Porcelain posts on an outdoor 10 kV disconnector need a foot fitting, 9,000 a year, which two M10 x 20 screws, 70 mm apart, hold from below through 4 mm of steel and a 2.2 mm lock washer. Measured from that seat, the porcelain's end stands 24 mm up on a 1 mm rubber pad, is 62 mm across with a groove and four flats, and is set in Portland cement; the live cap begins at 172 mm and needs 120 mm of air, and the seat is flat to 50 mm from the axis under turning posts, 45 mm beyond one screw, but only 54 mm wide, centred on the screws' line, under fixed ones. Under turning posts a welded spigot stands 3 mm above the seat on the axis, and its weld needs a room 28 mm across. The post must bear 4 kN sideways at its top, 215 mm up, and 75 N m of twist, at -60 to +40 °C for 25 years.

The cement needs a socket with an undercut, so A356 is gravity die cast over a sand core. A 1.5 mm groove in the socket resists pull-out. Four ribs, 3 mm proud, resist twist with 75 / 0.037 / 4 = 507 N each.

The socket's 80 mm mouth leaves 9 mm of cement round the porcelain. The wall is 7.5 mm there and about 5.8 mm behind the groove. A height of 49 mm keeps 123 mm of air to the cap.

On the narrow seat a sideways 4 kN loads each screw with 4,000 x 215 / 54 = 16 kN. The screws engage 13.8 mm, so the aluminium threads see about 16,000 / (π x 10 x 13.8 x 0.75) = 49 MPa. The holes are blind and end 1.4 mm below the socket.

A 12 mm deep pocket between the two screw lugs, 48 mm apart, clears the spigot and its weld. It also thins the floor to 11 mm, nearer the wall's thickness, for evener cooling. Bitumen keeps the alkaline cement off the aluminium.

CAD program (build123d, mm):

```python
"""Post base."""

import math
from build123d import *

def sin(degrees):
    return math.sin(math.radians(degrees))


def cos(degrees):
    return math.cos(math.radians(degrees))


def tan(degrees):
    return math.tan(math.radians(degrees))


def polar(radius, degrees):
    return (radius * cos(degrees), radius * sin(degrees))


PITCH = {8: 1.25, 10: 1.5}
BASE_D, BASE_FOOT_D, BASE_H = 95, 90, 49
BAND_D, BAND_Z, BAND_STEP = 94, 33, 0.6  # the lower edge of the band round the base's mouth
BASE_BOLTS, BASE_THREAD, BASE_DRILL = 70, 16.5, 19
POCKET_H, FOOT_ANGLE, FOOT_INSIDE = 12, 92, 24
BASE_SOCKET_D, BASE_SOCKET_H = 80, 26
CAST_DRAFT, CAST_R = 3, 2
KEYS, KEY_R, KEY_PROUD, KEY_SUNK = 4, 3.5, 3, 4  # ribs in the socket lock the cement against turning
BASE_GATE = (10, 6.6)
GROOVE_FROM, GROOVE_TO, GROOVE_DEEP = 5, 14, 1.5  # round the socket's wall, measured from its floor: the cement can't pull out
BASE_FLOOR = BASE_H - BASE_SOCKET_H
ON_FLOOR = (Align.CENTER, Align.CENTER, Align.MIN)
FROM_FRONT = (Align.CENTER, Align.MIN)


def corners(sketch, *points):
    """The vertices of a sketch at the given points."""
    return [sketch.vertices().sort_by_distance((*point, 0))[0] for point in points]


def socket(mouth, depth):
    """The room in an end fitting, from its floor at z = 0 up to its mouth, with its groove and less its keys."""
    floor, key_h = mouth / 2 - depth * tan(CAST_DRAFT), depth - KEY_SUNK
    groove = [(0, GROOVE_FROM), (GROOVE_DEEP, GROOVE_FROM + GROOVE_DEEP), (GROOVE_DEEP, GROOVE_TO - GROOVE_DEEP), (0, GROOVE_TO)]
    wall = [(floor + z * tan(CAST_DRAFT) + out, z) for out, z in [(0, 0), *groove, (0, depth)]]
    with BuildPart() as room:
        with BuildSketch(Plane.XZ) as profile:
            Polygon((0, 0), *wall, (0, depth), align=None)
            fillet(corners(profile, wall[0]), CAST_R)
        revolve(axis=Axis.Z)
        with PolarLocations(floor + KEY_R - KEY_PROUD, KEYS, 180 / KEYS):
            Cone(KEY_R, KEY_R - key_h * tan(CAST_DRAFT), key_h, align=ON_FLOOR, mode=Mode.SUBTRACT)
    return room.part


def gap_between_lugs(inside, angle, reach):
    """Outline of the waisted gap that leaves two lugs on the x axis, each filling this angle from x = inside outward."""
    waist, mouth = inside * tan(angle / 2), polar(reach, angle / 2)
    half = [(mouth[0], -mouth[1]), (inside, -waist), (inside, waist), mouth]
    with BuildSketch() as gap:
        Polygon(*half, *[(-x, -y) for x, y in half], align=None)
        fillet(gap.vertices().sort_by_distance((0, 0, 0))[:4], 2 * CAST_R)
    return gap.sketch


def tapped_hole(d, thread, drilled):
    """The room of a blind tapped hole, from z = 0 downward."""
    core = (d - PITCH[d]) / 2
    with BuildPart() as room:
        with BuildSketch(Plane.XZ):
            Polygon((0, 0), (0, -drilled - core / tan(59)), (core, -drilled), (core, -thread), (d / 2, -thread), (d / 2, 0), align=None)
        revolve(axis=Axis.Z)
    return room.part


def gate_pad(diameter, gate):
    """A flat on a casting's side, from the parting at z = 0 upward."""
    with BuildPart() as pad:
        with BuildSketch(Plane.XZ.offset(-diameter / 2)):
            Trapezoid(*gate, 90 - CAST_DRAFT, align=FROM_FRONT)
        extrude(amount=CAST_R)
    return pad.part


def base_casting():
    with BuildPart() as base:
        with BuildSketch(Plane.XZ):
            step = [(BAND_D / 2 - BAND_STEP, BAND_Z - BAND_STEP), (BAND_D / 2, BAND_Z)]
            Polygon((0, 0), (BASE_FOOT_D / 2, 0), *step, (BASE_D / 2, BASE_H), (0, BASE_H), align=None)
        revolve(axis=Axis.Z)
        with BuildPart(mode=Mode.SUBTRACT) as pockets:
            extrude(gap_between_lugs(FOOT_INSIDE, FOOT_ANGLE, BASE_D), amount=POCKET_H, taper=CAST_DRAFT)
            fillet(pockets.edges().group_by(Axis.Z)[-1], CAST_R)
        skirt = base.faces().filter_by(GeomType.CONE).sort_by(SortBy.AREA)[-1]
        fillet([edge for edge in skirt.edges().filter_by_position(Axis.Z, 1, POCKET_H + 1) if abs(edge.center().Y) > 1], CAST_R)
        fillet(base.edges().group_by(Axis.Z)[0], CAST_R / 2)
        with Locations((0, 0, BASE_H)):
            add(gate_pad(BASE_D, BASE_GATE), rotation=(180, 0, 0))
        with Locations((0, 0, BASE_FLOOR)):
            add(socket(BASE_SOCKET_D, BASE_SOCKET_H), mode=Mode.SUBTRACT)
    return base.part


with BuildPart() as base:
    add(base_casting())
    hole = tapped_hole(10, BASE_THREAD, BASE_DRILL)
    with GridLocations(BASE_BOLTS, 0, 2, 1):
        add(hole, rotation=(180, 0, 0), mode=Mode.SUBTRACT)

result = base.part
```
